Design the piece that clamps a swing handle lock to a door 1 to 2.5 mm thick from inside, and closes the wet well round its lock barrel. Measured from the spindle's axis (x) and the door's outer face (depth), the door's cut-out is 25 mm wide, x -11.5 to 138.5; the lock's 10 mm screw bosses at x 22 and 133 reach 12.3 deep and take M5 screws pulling 2 kN each, for years, at up to 70 °C. The spindle's hub, 24.6 mm across at x 1, must pass through. The well is 24.4 mm wide with end centres at x 91 and 112 and carries an O-ring of 2 mm cord, 3.3 to 5.3 deep; the barrel hangs 19.2 deep and its bolt reaches x 124.2. Yearly need: 60,000.

The screws pull in the middle of a 25 mm gap, so the cover has to work as a bridge. Nylon would creep far more than zinc under 2 kN held for years; this is a zinc die casting, powder coated.

The plate is 1.8 mm thick inside a rim 4 mm deep. Each screw sits in a socket with a floor 4 mm thick, and two gussets carry its pull out past the cut-out's edges on to the sheet. Three of the gussets are 33 mm long at the plate, but the one at x 136.5, in the cover's round end, is 31 mm: at 33 mm its corners would stand 0.3 mm out of the rim's side and catch in the die, and at 31 mm they lie 0.5 mm inside it. The sockets are 11.8 mm deep, so even on a 1 mm door the bosses stay 0.5 mm short of their floors and the cover clamps the sheet, not the boss.

The cup over the well has no opening. Its seat, 27.7 mm wide, leaves about 1.6 mm for the 2 mm cord, a squeeze of nearly 20 percent before coating, and a sloped mouth leads the ring in.

The model, in FreeCAD:

```python
"""Rear cover.

x counts from the spindle's axis, and z points out of the door, whose outer face is at z = LIP_Z.
The cover is drawn with the screw bosses on the floors of its sockets; on a door it sits 0.5 to 2 mm deeper.
"""

from math import radians, tan
import FreeCAD as App
import Part
from FreeCAD import Vector

DRAFT = 1
CORE_DRAFT = 2
WALL = 2
PLAY = 0.2
ROOT_R = 0.4
SPAN = 124  # between the centres of the handle's round ends
BODY_R, BODY_X = 20, (-2, SPAN + 2)
LOCK_X = 91
MOUTH_L, MOUTH_ANGLE = 1.3, 20  # lead-in of the O-ring's seat
MOUNT_X, MOUNT_R, MOUNT_END, MOUNT_M = (22, 133), 5, -14, 5  # tightened to 2 N m
CUT_OUT_X, CUT_OUT_R = (1, 126), 12.5  # the door's round-ended cut-out, 150 x 25
LIP_Z = -1.7
SPIGOT_R = CUT_OUT_R - PLAY
CUP_X = (LOCK_X, 112)
DOOR_GAP, REAR_T, REAR_RIM = 0.5, 1.8, 4  # with the screws home, so that they clamp doors of 1 to 2.5 mm
SOCKET_R, SOCKET_T, GUSSET_X, GUSSET_Y = MOUNT_R + 0.35, 4, 3.5, 15.5
REAR_Z, SOCKET_END = LIP_Z - DOOR_GAP, MOUNT_END - SOCKET_T
CUP_R, CUP_END, CUP_WALL = 15.5, -30, 2.5
CUP_SEAT_R = 13.85
CUP_SEAT_Z = -7.5
UP = Vector(0, 0, 1)


def disc(r, x, start, end, draft):
    """A round pad from one level down to another, narrowing by the draft."""
    height = start - end
    return Part.makeCone(r - height * tan(radians(draft)), r, height, Vector(x, 0, end))


def oval(x0, x1, r, start, end, draft):
    """A pad with round ends about x0 and x1, narrowing from start to end by the draft."""
    end_r = r - abs(start - end) * tan(radians(draft))
    (z0, r0), (z1, r1) = sorted([(start, r), (end, end_r)])
    half = Part.makeCone(r0, r1, z1 - z0, Vector(0, 0, z0), UP, 180)
    left = half.rotated(Vector(0, 0, 0), UP, 90).translated(Vector(x0, 0, 0))
    right = half.rotated(Vector(0, 0, 0), UP, -90).translated(Vector(x1, 0, 0))
    section = Part.makePolygon([
        Vector(x0, -r0, z0),
        Vector(x0, r0, z0),
        Vector(x0, r1, z1),
        Vector(x0, -r1, z1),
        Vector(x0, -r0, z0),
    ])
    middle = Part.Face(section).extrude(Vector(x1 - x0, 0, 0))
    return middle.multiFuse([left, right]).removeSplitter()


def rounded(shape, z, r):
    """The shape with a fillet on its edges at level z."""
    edges = [e for e in shape.Edges if all(abs(v.Z - z) < 1e-5 for v in e.Vertexes)]
    return shape.makeFillet(r, edges)


def rectangle(x, dx, dy, z):
    """A level rectangle about (x, 0, z), with half sides dx and dy."""
    return Part.makePolygon([
        Vector(x - dx, -dy, z),
        Vector(x + dx, -dy, z),
        Vector(x + dx, dy, z),
        Vector(x - dx, dy, z),
        Vector(x - dx, -dy, z),
    ])


back, rim = REAR_Z - REAR_T, REAR_Z - REAR_RIM

rear = rounded(oval(*BODY_X, BODY_R, REAR_Z, rim, CORE_DRAFT), rim, 1.2)
recess = rounded(oval(*BODY_X, BODY_R - WALL, rim, back, 2 * CORE_DRAFT), back, ROOT_R)
rear = rear.cut(recess)

cup = rounded(oval(*CUP_X, CUP_R, back, CUP_END, CORE_DRAFT), CUP_END, 4.6)
cup_root = App.BoundBox(
    CUP_X[0] - CUP_R - 0.5, -CUP_R - 0.5, back - 0.1,
    CUP_X[1] + CUP_R + 0.5, CUP_R + 0.5, back + 0.1,
)
rear = rear.fuse(cup).removeSplitter()
rear = rear.makeFillet(0.6, [e for e in rear.Edges if cup_root.isInside(e.BoundBox)])

for x in MOUNT_X:  # sockets for the housing's screw bosses, each between two gussets that bridge the cut-out
    boss = disc(SOCKET_R + WALL, x, back, SOCKET_END, DRAFT)
    boss.rotate(Vector(x, 0, 0), UP, 61)  # puts the cone's seam inside a gusset
    rear = rear.fuse(boss)
    for rib in (x - GUSSET_X, x + GUSSET_X):
        reach = GUSSET_Y if rib > MOUNT_X[1] else GUSSET_Y + 1  # the last gusset stays within the cover's round end
        gusset = Part.makeLoft(
            [rectangle(rib, 1.2, reach, back), rectangle(rib, 0.9, SOCKET_R + 1, SOCKET_END)], True
        )
        rear = rear.fuse(gusset)
    rear = rear.removeSplitter()
    socket = rounded(disc(SOCKET_R, x, REAR_Z, MOUNT_END, DRAFT), MOUNT_END, 0.3)
    hole = Part.makeCylinder(MOUNT_M / 2 + 0.25, SOCKET_T, Vector(x, 0, SOCKET_END))
    rear = rear.cut(socket).cut(hole)

seat = oval(*CUP_X, CUP_SEAT_R, REAR_Z, CUP_SEAT_Z, DRAFT)  # seat of the O-ring
mouth = oval(
    *CUP_X, CUP_SEAT_R + MOUTH_L * tan(radians(MOUTH_ANGLE)), REAR_Z, REAR_Z - 2 * MOUTH_L, MOUTH_ANGLE
)
cavity = rounded(
    oval(*CUP_X, CUP_R - CUP_WALL, CUP_SEAT_Z, CUP_END + WALL, CORE_DRAFT), CUP_END + WALL, CUP_WALL
)
rear = rear.cut(seat).cut(mouth).cut(cavity)
rear = rear.cut(disc(SPIGOT_R + 0.3, CUT_OUT_X[0], REAR_Z, back, CORE_DRAFT))

result = rear.removeSplitter()
Part.show(result)
```
